- Carries an eight-channel pipette head on its slide and measures the force that presses tips on. The robot has two heads, left and right.
- Datum: middle of the cone row; x toward the slide, y along the row, z = 0 at this part's mid-height.
- Head's back plate: against x = -8, M3 screws at y = ±30, z = 0.
- Front plate: against y = -44, M3 screws at x = 0 and 10, z = 0.
- Home switch, above: with the head up, the top face presses its lever at y = 38 to 41.6, x = -3.4 on the right head and 11.4 on the left.
- Slide, below, from x = 32 outward: M4 threads at (38, 20) and (47, -6); 3 mm dowels at (38, 11) and (37, -12).
- Strain gauge: full bridge, 11 x 8 mm, grids 5 mm apart along x, glued underneath.
- Load: 80 N upward at the datum; 196 N if the motor stalls.
- Room: flat cable in front of the arm at y = -17.3, carriage plate at y = 45, lead nut from x = 47, y = 11.5 to 24.5, rail at x = 59.
- 300 a year.

The head hangs beside its slide, so all the tip force crosses one neck. I make that neck the load cell. The part is milled from 8 mm 6061 and anodised.

Two 5.8 mm cross bores, 5 mm apart, run into each other and leave webs 1.1 mm thick and 43 mm wide above and below. At 80 N each web bends: 40 x 2.5 / 8.67 = 11.5 MPa. The couple adds 80 x 26 / 6.9 / 47.3 = 6.4 MPa, 18 MPa in all, and a stall gives 44 MPa. The bending has opposite signs at the two grids, so the gauge gives about 11.5 / 69 000 x 2 = 0.33 mV/V. In a solid neck both grids would read nearly the same.

Dowel holes of 3.02 mm, 23 mm apart, keep the head square. Their play turns a 63 mm cone row by about 0.05 mm from end to end.

The arm's end is cut away round the lead nut. All holes lie at mid-height or go right through, so the part turned over fits the other head.

The model, in build123d:

```python
"""Bridge."""

from build123d import *

LEFT = (-1, 0, 0)
RIGHT = (1, 0, 0)
FRONT = (0, -1, 0)
UP = (0, 0, 1)
SIDES, CUT = (-1, 1), Mode.SUBTRACT
UNDER = (Align.CENTER, Align.CENTER, Align.MAX)
CLEAR = {2.5: 2.9, 3: 3.4, 4: 4.5, 5: 5.5, 8: 9}  # clearance holes
DOWEL_FIT = 3.02
PLATE = 8
DECK_Z = 272
Z_TRAVEL = 190
COLUMN_U = 72
FOOT_Z = DECK_Z + 185
CAP_T = 5
SLIDE_Z = FOOT_Z + CAP_T + Z_TRAVEL
SLIDE_H = 48
SLIDE_HOLES = [(-20, 20), (-11, -6)]
BRIDGE_Z = SLIDE_Z + SLIDE_H
BRIDGE_DOWELS = [(-20, 11), (-21, -12)]
CELL_X = 26
CELL_PITCH = 5
CELL_BORE = 5.8
HEAD_U = 14
HEAD_D = 88
BLOCK_W = 16
CONE_L = 22
CYLINDER_Z = DECK_Z + 232 + CONE_L
DRIVE_Z = 615
SPINE_HOLES = [[(s * y, z) for s in SIDES] for y, z in ((27, CYLINDER_Z + 12), (9, CYLINDER_Z + 28), (16.5, DRIVE_Z + 3), (30, BRIDGE_Z + 4))]
FACE_HOLES = [(x, BRIDGE_Z + 4) for x in (0, 10)]


def seat(point, way, across=None):
    """A place whose z axis points along way."""
    return Plane(point, x_dir=across, z_dir=way).location


def flat(z, points, way=UP):
    return [seat((x, y, z), way) for x, y in points]


def facing(y, points, way=FRONT):
    return [seat((x, y, z), way) for x, z in points]


def sideways(x, points, way=RIGHT):
    return [seat((x, y, z), way) for y, z in points]


def drill(places, d, depth=PLATE):
    with Locations(*places):
        Cylinder(d / 2, depth, align=UNDER, mode=CUT)


shift, d, x, neck, front = COLUMN_U - HEAD_U, HEAD_D / 2, -BLOCK_W / 2, 13.5, -17
with BuildPart() as p:
    with BuildSketch() as s:
        Polygon((x, -d), (neck, -d), (neck, front), (54, front), (54, -6), (44, 4), (44, 26), (neck, 26), (neck, d), (x, d), align=None)
        fillet([s.vertices().sort_by_distance((*v, 0))[0] for v in ((neck, front), (44, 4), (neck, 26))], 7)
    extrude(amount=PLATE / 2, both=True)
    drill(flat(PLATE / 2, [(u + shift, y) for u, y in SLIDE_HOLES]), CLEAR[4])
    drill(flat(PLATE / 2, [(u + shift, y) for u, y in BRIDGE_DOWELS]), DOWEL_FIT)
    drill(facing(-d, [(CELL_X + s * CELL_PITCH / 2, 0) for s in SIDES]), CELL_BORE, HEAD_D)
    drill(sideways(x, [(y, 0) for y, z in SPINE_HOLES[3]], LEFT), 3, 10)
    drill(facing(-d, [(u, 0) for u, z in FACE_HOLES]), 3)

result = p.part
```
